- Covers and seals the clamped connection between two links of a robot arm.
- Datum: the connection's axis and mid-plane.
- It sits on the clamp, 113 mm across and 10.4 mm wide.
- On either side stands a flat shoulder, 116 mm across, with its face 5.5 mm from the mid-plane.
- At three of the five connections, one shoulder is PTFE and turns against the ring at up to 180°/s.
- A fitter must uncover the clamp's screws without parting the arm, so the ring has to move aside over the 116 mm housing and come back.
- Coolant mist, oil and chips; IP54.
- 20,000 a year.

The ring must stretch over a housing, return, and seal sideways. A closed band of NBR does all three and resists oil and coolant. It is compression moulded.

The bore is moulded at 111.6 mm for a 113 mm seat, so its own tension of 1.3% holds it without a fastener. Passing the 116 mm housing stretches it by 3.9%, which can be done by hand.

It is 11.6 mm wide for an 11 mm gap. Each edge is therefore pressed 0.3 mm against its shoulder: enough for contact all round, yet light where the PTFE shoulder slides at 0.18 m/s. The wall is 2.2 mm as moulded, and the outer edges have 0.6 mm radii.

The model, in FreeCAD:

```python
"""Large flat ring."""

import FreeCAD as App
import Part
from FreeCAD import Vector

NECK = 5.5
CLAMP_R = 56.5
BAND_T, BAND_STRETCH, BAND_SQUEEZE = 1.5, 0.7, 0.3  # stretch: on the radius


def flat_ring(seat, low, high):
    """It is moulded under size, and seals against the slide ring and the fixed shoulder."""
    bore = seat - BAND_STRETCH
    base = Vector(0, 0, low)
    ring = Part.makeCylinder(seat + BAND_T, high - low, base)
    rims = [e for e in ring.Edges if isinstance(e.Curve, Part.Circle)]
    ring = ring.makeFillet(0.6, rims)
    return ring.cut(Part.makeCylinder(bore, high - low, base))


result = flat_ring(CLAMP_R, -NECK - BAND_SQUEEZE, NECK + BAND_SQUEEZE)
Part.show(result)
```
